Two equal cheeks form the lower end of a robot's rear arm. This is one cheek.

Datum: the foot pivot's axis and the cheek's inner face, which is 50 mm from the arm's middle.
1. A second pivot, for a link, is 200 mm up the arm.
2. Each pivot has a taper roller bearing with an outer ring 68 across and 14.5 wide, which must not stand out of the cheek and takes thrust inward. A shaft seal, 62 x 5, sits inboard of it, and the bearing's cage needs 4 mm between the two.
3. The arm's tube, 100 wide and 80 deep, begins 506 mm from the foot pivot and lies against the inner face. Two ties, each 45 along the arm and 20 deep, are welded between the cheeks, with their middles 110 and 300 mm from the foot pivot; they carry the bearings' thrust from cheek to cheek.
4. In a runaway stop the foot pivot pushes across the arm with 26 kN on each cheek; the link's pivot is the fulcrum.
5. Both bores must line up with those of the other cheek.
6. 400 a year.

The worst section is at the link's bore: 26 kN x 200 mm = 5.2 kN m. A plate 25 thick and 100 wide, less its stepped bore, has about 29,900 mm³ there, so it sees 174 MPa. Mild steel would leave little margin; S355 leaves a factor of about two.

The thickness also holds the whole pivot. From outside, the bore is 68 for 15 mm, then 62 down to a 1 mm lip with a 57 mm opening. The bearing rests on the first step and the seal on the lip, with 4 mm between them for the cage.

I laser-cut the plate, round at the pivot and reaching 590 mm up the arm from it, which laps the tube by 84 mm for welding. The outer edge of that end has an 8 mm bevel. Welding would pull finished bores out of line, so both seats are bored through the pair of cheeks on the welded arm. The plate is symmetrical and serves either side.

CAD program (CadQuery, mm):

```python
"""Rear foot plate."""

import cadquery as cq

LEAD_IN = 0.5
FRONT_ARM = 1000
GAIN = 5
LINK_AT = FRONT_ARM / GAIN
TUBE_W = 100
FORK_T = 25
REAR_FOOT = (100, 590)
HEAD_BEVEL = 8
BEARING_OD = 68
CAGE_ROOM = 4
SEAL_OD, SEAL_W, SEAL_LIP, SEAL_LIP_T = 62, 5, 57, 1
FORK_OUT = TUBE_W / 2 + FORK_T
SEAL_AT = TUBE_W / 2 + SEAL_LIP_T
BEARING_AT = SEAL_AT + SEAL_W + CAGE_ROOM


def fork_plate(size, bores, bevel):
    """A cheek with its pivot at the origin, reaching along x; each bore takes a taper roller bearing, and a seal against a lip."""
    width, length = size
    mouths = [(x, 0) for x in bores]
    return (
        cq.Workplane("XY")
        .moveTo(0, -width / 2)
        .lineTo(length, -width / 2)
        .lineTo(length, width / 2)
        .lineTo(0, width / 2)
        .threePointArc((-width / 2, 0), (0, -width / 2))
        .close()
        .extrude(FORK_T)
        .edges(">X and >Z")
        .chamfer(bevel)
        .faces(">Z")
        .workplane(origin=(0, 0, FORK_T))
        .pushPoints(mouths)
        .hole(SEAL_LIP)
        .pushPoints(mouths)
        .hole(BEARING_OD, FORK_OUT - BEARING_AT)
        .pushPoints(mouths)
        .hole(SEAL_OD, FORK_T - SEAL_LIP_T)
        .faces(">Z")
        .edges(cq.selectors.RadiusNthSelector(0))
        .chamfer(LEAD_IN)
    )


result = fork_plate(REAR_FOOT, [0, LINK_AT], HEAD_BEVEL)
```
